- Job: hold two depth cameras on the front column of an indoor robot, and hold the plastic pod that covers them.
- Datum: the column's flat front face, on its centre line. Heights are from the pod's lower tip.
- Column: two 3.4 mm holes, 30 mm either side, 13 mm up; the screws come from inside the column.
- Cameras: 35 g, M3 ears 78 mm apart, 87 mm wide overall. Upper one: back at 73 mm up and 40 mm out, aimed 12° upward. Lower one: back at 52 mm up and 36 mm out, aimed 49° downward, mounted upside down.
- Each has a USB-C socket in its back, 11 mm across and 4 mm up from its centre; the plug body is 12 x 6.5 mm.
- Pod: roof underside 103 mm up, M3 screws from above, 30 mm either side and 20 mm out. Inside width 110 mm.
- Load: a hand's 50 N down, 60 mm out.
- 600 a year.

Four faces at four angles, all level from side to side, can be one strip bent three times. So the camera angles come from the press brake, with no adjusters. I use 2 mm DC01, 90 mm wide, just over the camera ears, zinc plated.

From the column the strip runs up a short tab, out along the lower camera's seat, up the other seat and back under the pod's roof. It ends 8 mm short of the column.

None of the screws leaves room for a spanner behind it, so each face has two clinch nuts in 4.2 mm holes. Behind each camera a 14 x 8 mm slot lets the plug through. With the lower camera upside down the slots lie 22 mm apart, and the plugs clear each other by 10 mm.

50 N at 60 mm bends the tab to 3,000 / 54 mm³ = 55 MPa at its holes, well under yield.

The model, in CadQuery:

```python
"""Camera bracket. A tab on the column, a seat for each camera, and a flange under the pod's roof.

y runs up from the pod's lower tip, and z out from the column's front face."""

from math import atan2, cos, radians, sin
import cadquery as cq

POD_H = 105
POD_OUT = 64
POD_CHIN = 51
POD_LEAN = 12
POD_WALL = 2.2
POD_TIP = 5
SLIT_DOWN = 20
MOULD_DRAFT = 1
SHEET_T = 2
CAMERA_EARS = 78
CAMERA_BACK = 19
CAMERA_SOCKET = (11, 4)
CAMERA_SLOT = (14, 8)
POD_SCREWS = 60
POD_SCREW_OUT = 20
CAMERA_TAB_Y = 13
CAMERA_BRACKET_W = 90
CLINCH_HOLE = 4.2  # for M3 self-clinching nuts and standoffs


def pair(pitch, y=0):
    return [(pitch / 2, y), (-pitch / 2, y)]


def facing(origin, z, x=(1, 0, 0)):
    return cq.Plane(origin=origin, xDir=x, normal=z)


def offset(plane, d):
    return facing(plane.toWorldCoords((0, 0, d)), plane.zDir, plane.xDir)


def crossing(a, b):
    """The (y, z) point where two planes that run along x meet."""
    m, n = a.zDir, b.zDir
    p, q = a.origin.dot(m), b.origin.dot(n)
    d = m.y * n.z - m.z * n.y
    return (p * n.z - q * m.z) / d, (m.y * q - n.y * p) / d


POD_SLOPE = atan2(POD_OUT - POD_TIP, POD_CHIN)
POD_FACE = facing((0, POD_CHIN, POD_OUT), (0, sin(radians(POD_LEAN)), cos(radians(POD_LEAN))))
POD_UNDER = facing((0, POD_CHIN, POD_OUT), (0, -sin(POD_SLOPE), cos(POD_SLOPE)))
WINDOW_UP = (POD_H - POD_CHIN) / 2
POD_ROOF = facing((0, POD_H, 0), (0, cos(radians(MOULD_DRAFT)), sin(radians(MOULD_DRAFT))))
POD_ROOF_HOLES = pair(POD_SCREWS, -POD_SCREW_OUT)
CAMERA_SEATS = [
    facing(plane.toWorldCoords((0, y, -CAMERA_BACK)), plane.zDir, (s, 0, 0))
    for plane, y, s in ((POD_FACE, WINDOW_UP, 1), (POD_UNDER, -SLIT_DOWN, -1))
]
CAMERA_NUTS = [
    (facing((0, 0, 0), (0, 0, -1), (-1, 0, 0)), pair(POD_SCREWS, CAMERA_TAB_Y)),
    *[(seat, pair(CAMERA_EARS)) for seat in CAMERA_SEATS],
    (offset(POD_ROOF, -POD_WALL), POD_ROOF_HOLES),
]

t = SHEET_T
# the two skins of the sheet, from the tab to the flange
front = [facing((0, 0, t), (0, 0, 1)), CAMERA_SEATS[1], CAMERA_SEATS[0], offset(POD_ROOF, -POD_WALL)]
back = [offset(plane, -t) for plane in front]
front_corners = [crossing(a, b) for a, b in zip(front, front[1:])]
back_corners = [crossing(a, b) for a, b in zip(back, back[1:])]
front_end = front[-1].toWorldCoords((0, -8, 0))
back_end = back[-1].toWorldCoords((0, -8, 0))

bracket = (
    cq.Workplane("YZ")
    .polyline([
        (CAMERA_TAB_Y - 6, t),
        *front_corners,
        (front_end.y, front_end.z),
        (back_end.y, back_end.z),
        *reversed(back_corners),
        (CAMERA_TAB_Y - 6, 0),
    ])
    .close()
    .extrude(CAMERA_BRACKET_W / 2, both=True)
)

# inside radius t, outside radius 2 t; the first bend turns the other way
inside = [front_corners[0], *back_corners[1:]]
outside = [back_corners[0], *front_corners[1:]]
for bends, r in ((inside, t), (outside, 2 * t)):
    for y, z in bends:
        bracket = bracket.edges(cq.selectors.NearestToPointSelector((0, y, z))).fillet(r)

for face, places in CAMERA_NUTS:
    bracket = bracket.cut(cq.Workplane(face).pushPoints(places).circle(CLINCH_HOLE / 2).extrude(-t))
for seat in CAMERA_SEATS:
    bracket = bracket.cut(cq.Workplane(seat).center(*CAMERA_SOCKET).slot2D(*CAMERA_SLOT).extrude(-t))

result = bracket
```
